Our screed's auger runs under a long cover, a channel of 4 mm sheet that is open below: top 290 wide, walls 168 high. Between two inner webs it twists too easily, because the pitch cylinder holds it at one web and the vibrating beam hangs at the other. Stiffen that bay.

The datum is the inside of the cover's front top corner. The webs' facing sides are 456 apart. The auger, 180 in diameter, turns about a line 141 behind and 113 below the corner. Near this corner the webs are cut away to a 100 mm radius about a point 121 behind and 113 below. The torque between the webs is about 0.25 kN m. Concrete gets everywhere. 150 a year.

An open channel is weak in torsion however it is ribbed; closing part of it is what helps. A flat strip set across the front corner makes a triangular tube with the cover's top and front wall. It meets the top 84 behind the corner and the wall 94 below it. The torsion constant rises from about 13,000 mm⁴ for the open sheet to about 880,000, and 0.25 kN m gives only 9 MPa of shear in the strip.

Those legs place its inner face just at the webs' cut-out, so both ends land on web across the full width. They also leave 25 mm to the auger. The strip is 456 long, some 126 wide and 3 thick, laser-cut from S235 without holes and welded in.

The part in build123d (millimetres):

```python
"""Short brace. x runs along the cover from the machine's middle, y back from the middle of the cover's width, and z up from its top face.
The inside of the front top corner lies at y = -141, z = -4, and the webs' facing sides at x = -606 and -150."""

from build123d import *

X, Y, Z = Vector(1, 0, 0), Vector(0, 1, 0), Vector(0, 0, 1)
SIDES = (-1, 1)
GRADE = 375
BEAM = Vector(115, -470, GRADE)
COVER_W = 290
COVER_T = 4
WALL_Y = COVER_W / 2
COVER_WEB_T = 8
BRACE_LEGS, BRACE_T = (84, 94), 3  # along the cover's top and down its front wall
HANGER_SPAN = 1450
HANGER_X = [BEAM.X + s * HANGER_SPAN / 2 for s in SIDES]
PITCH_X = -128
LUG_GAP = 26
LUG_T = 10
COVER_WEB_X = [PITCH_X + s * (LUG_GAP + LUG_T) / 2 for s in SIDES] + HANGER_X
BRACE_SPANS = [(a + COVER_WEB_T / 2, b - COVER_WEB_T / 2) for a, b in ((HANGER_X[0], COVER_WEB_X[0]), (COVER_WEB_X[1], HANGER_X[1]))]


def outline(points, corner=fillet):
    """A closed sketch. A third number in a point rounds or breaks that corner."""
    with BuildSketch() as sketch:
        Polygon(*[p[:2] for p in points], align=None)
        for u, v, size in (p for p in points if len(p) > 2 and p[2]):
            corner(sketch.vertices().sort_by_distance((u, v, 0))[0], size)
    return sketch.sketch


def plate(plane, points, t, mode=Mode.ADD):
    extrude(plane * outline(points), t, dir=plane.z_dir, mode=mode)


def cover_brace(start, end):
    """Closes the cover's front corner to a box from web to web, so that the head doesn't twist between pitch cylinder and hangers"""
    corner = Vector(COVER_T - WALL_Y, -COVER_T)
    a, b = corner + X * BRACE_LEGS[0], corner - Y * BRACE_LEGS[1]
    inward = Z.cross(b - a).normalized() * BRACE_T
    plate(Plane.YZ.offset(start), [(p.X, p.Y) for p in (a, b, b + inward, a + inward)], end - start)


with BuildPart() as brace:
    cover_brace(*BRACE_SPANS[0])

result = brace.part
```
